We need a clamp that keeps pull off the tether's connector inside an underwater robot. It is made as two identical halves; you design the half, and we need 24 halves a year.

Datum: the tether's axis, upright, where it crosses the deck's top face. The tether is 10 mm thick with a soft jacket, and its plugs are already fitted when the clamp goes on. The deck has M5 tapped holes at x ±24, y ±8.5, two for each half. Above the clamp the tether may lean up to 40° from upright in any direction, but must not bend on less than 30 mm radius.

A separate grip takes the main pull during a dive. Allow 100 N here. It sits in fresh or sea water and must come off with hand tools.

The plugs rule out a closed sleeve, so the clamp splits along the tether and the halves stay 1.5 mm apart. Four M5 cross bolts therefore squeeze the jacket, not plastic on plastic. At a friction of 0.3, 100 N needs 100 / (2 × 0.3) = 167 N of squeeze, or 42 N a bolt.

Eight ribs, 0.5 mm high, sink into the jacket over the lower 50 mm. The top 20 mm flares on a 30 mm radius to a mouth about 25 mm across, so the tether cannot kink at the edge.

Ribs and flare inside a half bore suit powder-printed PA12: no tool for 24 pieces, and nothing to corrode. The body is 36 mm wide and 70 high, on a foot 60 wide and 10 thick. The foot holes are 6.5 mm for M5, which lets the halves move together before they are screwed down.

CAD program (FreeCAD, mm):

```python
"""Tether clamp. One of two halves, which never meet: the screws sink the ribs into the jacket. Its mouth bends the tether no tighter than three diameters."""

import math
import FreeCAD as App
import Part
from FreeCAD import Vector

SIDES = (1, -1)
CLEAR = {3: 3.4, 4: 4.5, 5: 5.5, 6: 6.6, 8: 9, 12: 13}
TETHER_D = 10
CLAMP_SIZE = (36, 15.5, 70)
CLAMP_FLANGE = (60, 10)
CLAMP_GAP = 1.5
CLAMP_BOLT, CLAMP_ROWS, CLAMP_FOOT, CLAMP_RIBS, CLAMP_MOUTH = 11, (19, 42), 24, range(4, 50, 6), 20
DOWN = Vector(0, 0, -1)


def bores(points, along, d, depth):
    """Through holes, with 2 mm to spare at each end."""
    return [Part.makeCylinder(d / 2, depth + 4, p - along * 2, along) for p in points]


CLAMP_FEET = [Vector(s * CLAMP_FOOT, (CLAMP_GAP + CLAMP_SIZE[1]) / 2, CLAMP_FLANGE[1]) for s in SIDES]
CLAMP_BOLTS = [Vector(s * CLAMP_BOLT, CLAMP_GAP / 2 + CLAMP_SIZE[1], z) for s in SIDES for z in CLAMP_ROWS]

(width, depth, height), r, bend = CLAMP_SIZE, TETHER_D / 2, 3 * TETHER_D
ribs = [p for z in CLAMP_RIBS for p in ((r, z - 1.2), (r - 0.5, z - 0.4), (r - 0.5, z + 0.4), (r, z + 1.2))]
lip = (r + bend - math.sqrt(bend ** 2 - CLAMP_MOUTH ** 2), height)

half = Part.makeBox(width, depth, height, Vector(-width / 2, CLAMP_GAP / 2, 0))
flange = Part.makeBox(CLAMP_FLANGE[0], depth, CLAMP_FLANGE[1], Vector(-CLAMP_FLANGE[0] / 2, CLAMP_GAP / 2, 0))
half = half.fuse(flange).removeSplitter()

corners = [lip, (0, height), (0, 0), (r + 1.5, 0), (r, 2), *ribs, (r, height - CLAMP_MOUTH)]
points = [Vector(x, 0, z) for x, z in corners]
angle = math.asin(CLAMP_MOUTH / bend) / 2
middle = Vector(r + bend - bend * math.cos(angle), 0, height - CLAMP_MOUTH + bend * math.sin(angle))
mouth = Part.Arc(points[-1], middle, points[0]).toShape()
profile = Part.Face(Part.Wire(Part.makePolygon(points).Edges + [mouth]))
channel = profile.revolve(Vector(0, 0, 0), Vector(0, 0, 1), 360)
half = half.cut(channel)

holes = bores(CLAMP_BOLTS, Vector(0, -1, 0), CLEAR[5], depth) + bores(CLAMP_FEET, DOWN, CLEAR[5] + 1, CLAMP_FLANGE[1])
half = half.cut(holes)

result = half
Part.show(result)
```
